Inside the hinge of a drone's folding arm, a sprung cam must hold the arm at both ends of a 120 degree swing. We need 200,000 a year, four per craft.

It turns with the arm and slides along the hinge axis. It sits in a bore of 13.9 mm or more, round a sleeve up to 5.1 mm across. Two opposed keys in the bore, 2 mm wide at the foot and, by their draft, 2.05 mm at the top of the cam's travel, reach in to radius 5.9. Below lies a fixed nylon ring with two opposed crests, 1.2 high, with 40 degree flanks, on a track from radius 3.9 to 6.1. Halfway through the swing the line of the keys is square to the crests, and the cam must then ride on top of them.

A coil spring, 7.2 mm outside, presses from above with 24 to 32 N; fitted, it is 6.5 mm long, and 0.85 mm shorter on the crests. Leads pass beside it, as close as 4.75 mm to the axis, and mustn't touch it. Greased.

This part slides on nylon under 32 N, so I take acetal, which runs well against it, and mould it.

A disc 13.7 mm across and 1.3 mm thick carries two lobes underneath, square to the keyways, so that they meet the crests halfway. They are 1.2 mm high with 40 degree flanks to match the ring, and their tips are rounded by 0.6 mm. The flanks wind like a screw, so lobe and crest touch along a line and not at one corner.

The keyways are 2.2 mm wide, 0.2 mm more than the keys at their foot and 0.15 mm more at the top of the travel. Either moulded part can be 0.05 mm out, so at worst 0.05 mm is left there. Keyways of 2.08 mm would have only 0.03 mm to begin with, and the cam could stick on the crests. A skirt 5.4 mm high surrounds the spring and keeps the leads off it. Its wall is about 0.9 mm, since it must fit between a 7.2 mm spring and leads at 4.75 mm radius. On the crests it still ends 0.25 mm below the spring's upper seat. The disc has two flats, 12.6 mm apart; the gate's stub stands on one of them, clear of the bore.

The model, in build123d:

```python
"""Detent cam. z = 0 is the underside of its disc; the lobes lie along x."""

import math
from build123d import *

DRAFT = math.tan(math.radians(0.6))
SLEEVE_D = 5
TRACK_R, LOBE_H, LOBE_TIP, LOBE_FLANK, LOBE_R = (3.9, 6.1), 1.2, 1.3, 40, 0.6  # two lobes on two crests: 0.2 N m to fold
CAM_D, CAM_T, SKIRT_D, SKIRT_H = 13.7, 1.3, (7.6, 9.3), 5.4  # its skirt keeps the leads off the spring
CAM_FLAT = 6.3  # from its axis; the stub of the gate stands on this flat, clear of the knuckle's bore
KEY_W = 2
KEY_R = 5.9
KEY_SLACK = 0.2  # at the keys' foot; their draft leaves 0.15 of it on the crests


def on_xy(z):
    return lambda a, b: Vector(a, b, z(a, b) if callable(z) else z)


def belt(circles, place):
    """The outline that runs anticlockwise round circles (a, b, r); a negative r is a hollow."""
    normals = []
    for (a0, b0, r0), (a1, b1, r1) in zip(circles, circles[1:] + circles[:1]):
        normals.append(math.atan2(b1 - b0, a1 - a0) - math.acos((r0 - r1) / math.hypot(a1 - a0, b1 - b0)))
    rim = lambda c, t: place(c[0] + c[2] * math.cos(t), c[1] + c[2] * math.sin(t))
    edges = []
    for k, circle in enumerate(circles):
        start, end = normals[k - 1], normals[k]
        if circle[2]:
            turn = (end - start) % math.tau - (math.tau if circle[2] < 0 else 0)
            edges.append(Edge.make_three_point_arc(rim(circle, start), rim(circle, start + turn / 2), rim(circle, end)))
        edges.append(Edge.make_line(rim(circle, end), rim(circles[(k + 1) % len(circles)], end)))
    return Wire(edges)


def outline(corners, place, grow=0):
    """A polygon of corners (a, b) or (a, b, radius), with its sides moved out by grow."""
    if sum(p[0] * q[1] - q[0] * p[1] for p, q in zip(corners, corners[1:] + corners[:1])) < 0:
        corners = corners[::-1]
    circles = []
    for k, corner in enumerate(corners):
        here = Vector(corner[:2])
        come, go = (here - Vector(corners[k - 1][:2])).normalized(), (Vector(corners[(k + 1) % len(corners)][:2]) - here).normalized()
        mitre = Vector(come.Y + go.Y, -come.X - go.X) / (1 + come.dot(go))
        way = math.copysign(1, come.cross(go).Z)
        radius = way * max(corner[2] + way * grow, 0.2) if len(corner) > 2 else 0
        centre = here + mitre * (grow - radius)
        circles.append((centre.X, centre.Y, radius))
    return belt(circles, place)


def stack(corners, *levels, on=on_xy):
    """A solid through the same outline at levels: a height, or (height, grow)."""
    levels = [level if isinstance(level, tuple) else (level, 0) for level in levels]
    return Solid.make_loft([outline(corners, on(height), grow) for height, grow in levels], ruled=True)


def cone(at, start, end, d0, d1=None, on=on_xy):
    """A cylinder, or a cone from d0 to d1, square to the plane."""
    a, b = on(start)(*at), on(end)(*at)
    plane = Plane(a, z_dir=b - a)
    return Solid.make_cylinder(d0 / 2, (b - a).length, plane) if d1 is None else Solid.make_cone(d0 / 2, d1 / 2, (b - a).length, plane)


def tube(d, bore, z0, z1):
    return cone((0, 0), z0, z1, d).cut(cone((0, 0), z0, z1, bore))


def post(at, root, tip, d, on=on_xy):
    """A drafted boss, d across at its tip."""
    return cone(at, root, tip, d + 2 * DRAFT * abs(tip - root), d, on)


def cut(*solids):
    add(list(solids), mode=Mode.SUBTRACT)


def on_track(x):
    """Sections square to a radius, whose sizes hold in the middle of the track; between them a flank winds like a screw."""
    return lambda a, z: Vector(x, a * x / (sum(TRACK_R) / 2), z)


def flank(height):
    """How far a lobe's flank lies from its middle, at this height above its tip."""
    return LOBE_TIP / 2 + height / math.tan(math.radians(LOBE_FLANK))


lobe = stack([(-flank(0), -LOBE_H, LOBE_R), (flank(0), -LOBE_H, LOBE_R), (flank(LOBE_H + 0.1), 0.1), (-flank(LOBE_H + 0.1), 0.1)], 3, 7, on=on_track)
with BuildPart() as cam:
    with BuildSketch():
        Circle(CAM_D / 2)
        Rectangle(2 * CAM_FLAT, CAM_D + 1, mode=Mode.INTERSECT)
        Circle(SLEEVE_D / 2 + 0.1, mode=Mode.SUBTRACT)
        with Locations((0, KEY_R + 0.8), (0, -KEY_R - 0.8)):
            Rectangle(KEY_W + KEY_SLACK, 2, mode=Mode.SUBTRACT)
    extrude(amount=CAM_T)
    add(post((0, 0), CAM_T, CAM_T + SKIRT_H, SKIRT_D[1]).cut(cone((0, 0), CAM_T, CAM_T + SKIRT_H, SKIRT_D[0] - 0.12, SKIRT_D[0])))
    cut(cone((0, 0), CAM_T, CAM_T - 0.3, SLEEVE_D + 0.5, SLEEVE_D + 0.2))
    with PolarLocations(0, 2):
        add(lobe & tube(2 * TRACK_R[1] - 0.3, 2 * TRACK_R[0], -2, 1))

result = cam.part
```
